In one side of a forked robot forearm, this pivot carries the wrist and, inside it, a fast cross shaft. Along the pivot axis from the wrist's centre, the wrist housing has a Ø27 bore and a face at 22.5 mm with four M3 threads on Ø33; the fork's bearing, 40 × 52 × 7 with a Ø44 inner ring, lies from 24.5 to 31.5, and a pulley's hub starts 36.5 out, with its teeth beyond 39. The shaft runs at up to 6,000 rpm in two 8 × 16 × 5 bearings at 17 to 22 and 31 to 36, the fork bearing takes up to 0.7 kN, and 800 are needed a year, for dry indoor use.

Everything here is concentric, so one turned piece does all of it. A Ø26.97 spigot centres it in the housing. The Ø40.01 journal takes the fork bearing's inner ring with a light press, against a Ø43.5 lip that stays inside the ring's Ø44 and clear of the seal. The outer ring can then slide in the fork.

Inside, two seats of 15.99 mm hold the shaft bearings. A Ø13.5 shoulder between them sets their 9 mm gap.

Four screws pass lengthwise through the body from a face at 33 mm. Beyond it the piece narrows to Ø22, so the M3 heads lie beside the outer bearing seat and end at 36, under the pulley.

C45 steel keeps the press fits firm in thin walls: beside the outer bearing only 3 mm remains. It is turned, drilled and blackened.

CAD program (build123d, mm):

```python
"""Wrist trunnion."""

import math
from typing import NamedTuple
from build123d import *

LEAD = 0.5
BREAK = 0.3
PITCH = {2: 0.4, 2.5: 0.45, 3: 0.5, 4: 0.7, 5: 0.8, 6: 1, 10: 1, 12: 1}  # M10 and M12 are fine threads
CLEAR = {2.5: 2.9, 3: 3.4, 4: 4.5, 5: 5.5, 6: 6.6}
JOURNAL_TIGHT = 0.01
REACH = 400  # farther than any piece extends from its origin along an axis
BEARING_6808 = (40, 44, 52, 7)
BEARING_688 = (8, 10.6, 16, 5)
SIDE = 36
HUB_HALF = 22.5
MITRE_BACK = 17
CHAMBER = 27
WRIST_TRUNNION_CIRCLE = 33
PLANES = {"X": Plane.YZ, "Y": Plane.XZ, "Z": Plane.XY}  # sketches across X are (y, z), across Y (x, z), across Z (x, y)


def sign(way):
    return -1 if way[0] == "-" else 1


def unit(way):
    return Vector(*(sign(way) * (way[-1] == axis) for axis in "XYZ"))


def level(axis, at):
    return PLANES[axis[-1]].offset(-at if axis[-1] == "Y" else at)


def seat(way, spot, at):
    """A place on a face, with its z along the way that the face looks."""
    plane = level(way, at)
    return Plane(plane.from_local_coords(tuple(spot)), x_dir=plane.x_dir, z_dir=unit(way)).location


def seats(way, spots, at):
    return [seat(way, spot, at) for spot in spots]


def polar(radius, angle, centre=(0, 0)):
    return (centre[0] + radius * math.cos(math.radians(angle)), centre[1] + radius * math.sin(math.radians(angle)))


def bolt_circle(count, diameter, first=None, centre=(0, 0)):
    return [polar(diameter / 2, (180 / count if first is None else first) + 360 * k / count, centre) for k in range(count)]


def oblong(u0, u1, v0, v1, r):
    return [(u1 - r, v1 - r, r), (u0 + r, v1 - r, r), (u0 + r, v0 + r, r), (u1 - r, v0 + r, r)]


def bends(circles, inset=0):
    """Each circle of an outline with the angle at which the tangent from the one before touches it, and the sweep to where the tangent to the next leaves it."""
    leaves = [math.degrees(math.atan2(b[1] - a[1], b[0] - a[0]) - math.acos((a[2] - b[2]) / math.dist(a[:2], b[:2])))
              for a, b in zip(circles, circles[1:] + circles[:1])]
    sweeps = [(out - come) % 360 - 360 * (c[2] < 0) for c, come, out in zip(circles, leaves[-1:] + leaves, leaves)]
    return [(c[:2], c[2] - inset, out - sweep, sweep) for c, out, sweep in zip(circles, leaves, sweeps)]


def outline(circles, inset=0):
    """The face inside arcs and tangents drawn anticlockwise round the circles (u, v, r)."""
    if len(circles) == 1:
        return Face(Wire.make_circle(circles[0][2] - inset, Plane(circles[0][:2])))
    arcs = [[polar(r, first + sweep * part, centre) for part in (0, 0.5, 1)] for centre, r, first, sweep in bends(circles, inset)]
    return Face(Wire([edge for arc, after in zip(arcs, arcs[1:] + arcs[:1])
                      for edge in (Edge.make_three_point_arc(*arc), Edge.make_line(arc[2], after[0]))]))


def pad(axis, circles, start, end, draft=0, inset=0, mode=Mode.ADD):
    """Extrudes an outline between two levels; draft narrows it toward the end."""
    face = level(axis, start) * outline(circles, inset)
    if draft:
        loft([face, level(axis, end) * outline(circles, inset + abs(end - start) * math.tan(math.radians(draft)))], ruled=True, mode=mode)
    else:
        extrude(face, abs(end - start), unit(axis[-1]) * math.copysign(1, end - start), mode=mode)


def turn(points, place=Location(), mode=Mode.ADD):
    """Revolves a half section (radius, height) about the z of a place."""
    with BuildSketch(Plane(place * Plane.XZ.location)) as half:
        Polygon(*points, align=None)
    revolve(half.sketch, Axis(place), mode=mode)


def steps(*rows, edge=BREAK, bore=False):
    """One side of a turned piece from rows (diameter, from, to), with its outer corners chamfered."""
    points, out = [], -1 if bore else 1
    for k, (d, start, end) in enumerate(rows):
        proud = [other is None or (d - other[0]) * out > 2 * edge + 0.2
                 for other in (rows[k - 1] if k else None, rows[k + 1] if k + 1 < len(rows) else None)]
        points += [(d / 2 - out * edge, start), (d / 2, start + edge)] if proud[0] and edge else [(d / 2, start)]
        points += [(d / 2, end - edge), (d / 2 - out * edge, end)] if proud[1] and edge else [(d / 2, end)]
    return points


def turned(outside, inside=None):
    turn(outside + (inside[::-1] if inside else [(0, outside[-1][1]), (0, outside[0][1])]))


class Facing(NamedTuple):
    """All stock above the floor, from x = start on."""
    way: str
    floor: float
    start: float = -REACH


class Holes(NamedTuple):
    """kind: drill, tap or ream. A blind hole ends in the drill's point."""
    way: str
    spots: list
    mouth: float
    d: float
    depth: float
    kind: str = "drill"
    through: bool = False

    @property
    def drill(self):
        return {"drill": self.d, "tap": round(self.d - PITCH.get(self.d, 0), 2), "ream": round(self.d - 0.2, 2)}[self.kind]

    @property
    def drilled(self):
        return self.depth + (0 if self.through else {"drill": 0, "tap": 3 * PITCH.get(self.d, 0), "ream": 1}[self.kind])


def bore(holes):
    """Cuts one pattern of holes."""
    r, core = holes.d / 2, holes.drill / 2
    if holes.through:
        end = [(r, -holes.depth - 0.5), (0, -holes.depth - 0.5)]
    else:
        end = [(r, -holes.depth), *([(core, -holes.depth), (core, -holes.drilled)] if core < r else []), (0, -holes.drilled - 0.6 * core)]
    with BuildPart() as tool:
        turn([(0, 0.5), (r, 0.5), *end])
    add([place * tool.part for place in seats(holes.way, holes.spots, holes.mouth)], mode=Mode.SUBTRACT)


def machine(work):
    """Cuts the named features into the piece that is being built."""
    for cut in work.values():
        if isinstance(cut, Holes):
            bore(cut)
        elif isinstance(cut, Facing):
            pad(cut.way, oblong(cut.start, REACH, -REACH, REACH, 1), cut.floor, cut.floor + sign(cut.way) * 20, mode=Mode.SUBTRACT)
        elif cut.fit:
            r, deep = cut.circles[0][2], abs(cut.mouth - cut.floor)
            turn([(0, 0.5), (r + LEAD + 0.5, 0.5), (r, -LEAD), (r, -deep), (0, -deep)], seat(cut.way, cut.circles[0][:2], cut.mouth), Mode.SUBTRACT)
        else:
            pad(cut.way, cut.circles, cut.floor, cut.mouth + sign(cut.way) * 0.5, mode=Mode.SUBTRACT)


TINE_BEARING = -24.5  # inner face of the bearing in the near tine
WRIST_TRUNNION_SCREWS = bolt_circle(4, WRIST_TRUNNION_CIRCLE, 45)
GEAR_BEARINGS = (MITRE_BACK, SIDE - BEARING_688[3])
GEAR_SEAT = BEARING_688[2] - 0.01  # fit M6
GEAR_SEATS = steps((GEAR_SEAT, MITRE_BACK, MITRE_BACK + BEARING_688[3]), (13.5, MITRE_BACK + BEARING_688[3], GEAR_BEARINGS[1]),
                   (GEAR_SEAT, GEAR_BEARINGS[1], SIDE), bore=True)
TRUNNION_LIP = -TINE_BEARING + BEARING_6808[3]
TRUNNION_FACE = TRUNNION_LIP + 1.5
WRIST_TRUNNION_TURNED = steps((CHAMBER - 0.03, MITRE_BACK, HUB_HALF), (BEARING_6808[0] + JOURNAL_TIGHT, HUB_HALF, TRUNNION_LIP),
                              (43.5, TRUNNION_LIP, TRUNNION_FACE), (22, TRUNNION_FACE, SIDE)), GEAR_SEATS
WRIST_TRUNNION_WORK = {"screw holes": Holes("+Z", WRIST_TRUNNION_SCREWS, TRUNNION_FACE, CLEAR[3], TRUNNION_FACE - HUB_HALF, through=True)}

with BuildPart() as trunnion:
    turned(*WRIST_TRUNNION_TURNED)
    machine(WRIST_TRUNNION_WORK)

result = trunnion.part
```
